This sleeve houses the bearings of a belt-tensioning shaft. Two toothed belts run side by side, one on each side of it, on wheels fixed to a common 10 mm shaft.

All positions are from the mid-plane between the belts. The sleeve sits in a 26 mm H7 bore through a sliding aluminium arm, whose faces are 4.0 mm to the left and 5.5 mm to the right. It goes in from the right. The shaft runs in two 6900 bearings (10 x 22 x 6 mm). The wheel hubs touch their inner rings 16 mm either side of the mid-plane.

In a jam the belts press on the shaft with 160 N, in the worst case all from one belt, 28 mm off the mid-plane. The air is damp and sometimes carries disinfectant. Quantity: 40 a year.

The hubs set the length at 32 mm, with a bearing flush in each end. Their middles are then 26 mm apart. With all 160 N on one belt the nearer bearing takes 160 × (28 + 13)/26 = 252 N, which is light for a 6900.

The arm lies off centre, so the sleeve does too: a 30 mm collar starts 5.5 mm right of the mid-plane and seats on the arm's face, and the 26 mm body passes through and out on the left.

Round the left bearing only 2 mm of wall is left, and that thin end has to pass right through the arm's bore. A press fit would have to force it through, so the body is turned 0.03 mm under the bore and bonded. The bearings themselves get a light press, 0.01 mm, against shoulders round a 19 mm bore. It is turned from 6061 bar and anodised.

The model, in FreeCAD:

```python
"""Tension sleeve. Its axis is z, which runs to the right from the mid-plane between the belts."""

import FreeCAD as App
import Part
from FreeCAD import Vector

PLATE_10 = 9.53
LEAD_IN, BEARING_FIT, BOND_GAP = 0.4, 0.01, 0.03
SPINE_X = -16
SPINE_T = 12
SPINE_FACE = SPINE_X + SPINE_T
SLEEVE_D = 26
SLEEVE_HALF = 16

shoulder = SPINE_FACE + PLATE_10

r, seat, end = (SLEEVE_D - BOND_GAP) / 2, (22 - BEARING_FIT) / 2, SLEEVE_HALF
profile = [(seat + LEAD_IN, -end), (r - LEAD_IN, -end), (r, LEAD_IN - end), (r, shoulder), (15, shoulder), (15, end - LEAD_IN), (15 - LEAD_IN, end), (seat + LEAD_IN, end), (seat, end - LEAD_IN),
           (seat, end - 6), (9.5, end - 6), (9.5, 6 - end), (seat, 6 - end), (seat, LEAD_IN - end)]
wire = Part.makePolygon([Vector(x, 0, z) for x, z in profile + profile[:1]])

result = Part.Face(wire).revolve(Vector(0, 0, 0), Vector(0, 0, 1), 360)
Part.show(result)
```
